- Sits on the back of a teak lute body, under the heads of the four screws that hold the neck.
- Screws: 3.5 mm countersunk wood screws on a rectangle of 20 x 36 mm.
- A hard pull on the neck loads two of them with about 360 N each and the other two with about 140 N.
- The instrument lies on this face and rubs against clothing, so no head or edge may stand out. The body can be recessed for it.
- Sweat and humid air.
- Yearly need: 200.

The wood can't take the screw heads directly. A 7 mm head round a 4 mm hole has about 26 mm² under it, so 360 N would press with 14 MPa and sink into teak. A plate of 32 x 48 mm spreads the four screws' 1,000 N to about 0.7 MPa on average.

It is stainless steel 304, so sweat doesn't mark it, and 2 mm thick. That holds the full 1.5 mm depth of the countersinks and lets the heads lie flush.

The holes lie 6 mm from the edges, which leaves 2.5 mm of metal outside each countersink. Corners have a 4 mm radius, which a router can match in the recess.

The blank is laser cut from sheet, countersunk in a jig, tumbled to take off the burrs, and polished.

The model, in OpenSCAD:

```openscad
/* Neck plate. */

$fn = 96;

NECK_PLATE = [32, 48, 2];
NECK_SCREWS = [20, 36];
PLATE_R = 4;
NECK_SCREW = [3.5, 35];
CLEAR = [[2.2, 2.4], [2.5, 2.7], [3, 3.4], [3.5, 4], [4, 4.5]];

eps = 0.01;

// Through hole with a 90 degree countersink, its head flush with z = 0
module csk_hole(d, csk_d, depth) {
    r = d / 2;
    csk_r = csk_d / 2;
    rotate_extrude()
        polygon([
            [0, -depth - eps],
            [r, -depth - eps],
            [r, r - csk_r],
            [csk_r + eps, eps],
            [0, eps]
        ]);
}

module plate() {
    difference() {
        linear_extrude(NECK_PLATE[2])
            offset(r = PLATE_R)
                square([NECK_PLATE[0] - 2 * PLATE_R, NECK_PLATE[1] - 2 * PLATE_R], center = true);

        for (x = [-1, 1], y = [-1, 1])
            translate([x * NECK_SCREWS[0] / 2, y * NECK_SCREWS[1] / 2, NECK_PLATE[2]])
                csk_hole(lookup(NECK_SCREW[0], CLEAR), 2 * NECK_SCREW[0], NECK_PLATE[2]);
    }
}

plate();
```
